- Spreads the load of six screws that clamp a thin reducer cup to a robot's tool flange.
- Cup: its boss is a ring of 11 mm bore and 23 mm outside, 3 mm thick, with six holes for M4 on a 17 mm circle.
- Screws: M4 × 12 of class 12.9, heads 7 mm wide, tightened to 6.5 kN each. At least 6 mm of thread should reach into the flange.
- Inside, the cup is 34 mm wide. The next turning part lies 14 mm from the boss.
- The joint passes 23 N·m at peak, by friction alone, and may be greasy.
- Needed: 300 a year.

The heads don't fit the boss. On a 17 mm circle they reach from radius 5 to 12, while the boss runs only from 5.5 to 11.5, so each head would hang over both edges. A plain disc of 25 mm, with no centre hole, carries them whole.

Each head presses with 6,500 N on about 22.6 mm², or 290 MPa. So the disc is C45, laser cut with its six 4.5 mm holes, then hardened and tumbled.

At 2 mm thick it leaves 12 − 3 − 2 = 7 mm of screw for the flange.

With full preload the joint holds 6 × 6.5 × 0.15 × 8.5 ≈ 50 N·m dry. At a greasy friction of 0.1 it holds 33, still above 23.

The model, in CadQuery:

```python
"""Cup washer."""

import cadquery as cq

CLEARANCE = {3: 3.4, 4: 4.5, 5: 5.5, 6: 6.6, 8: 9, 10: 11, 12: 13.5}

CUP_PCD = 17
CUP_WASHER_D, CUP_WASHER_T = 25, 2
CUP_BOLTS = 4, 6  # size and count; class 12.9 at 6.5 kN, on a hardened washer: they hold 50 N m dry and 33 greasy

bolt_d, bolt_count = CUP_BOLTS

result = (
    cq.Workplane("XY")
    .circle(CUP_WASHER_D / 2)
    .polarArray(CUP_PCD / 2, 90, 360, bolt_count)
    .circle(CLEARANCE[bolt_d] / 2)
    .extrude(CUP_WASHER_T)
)
```
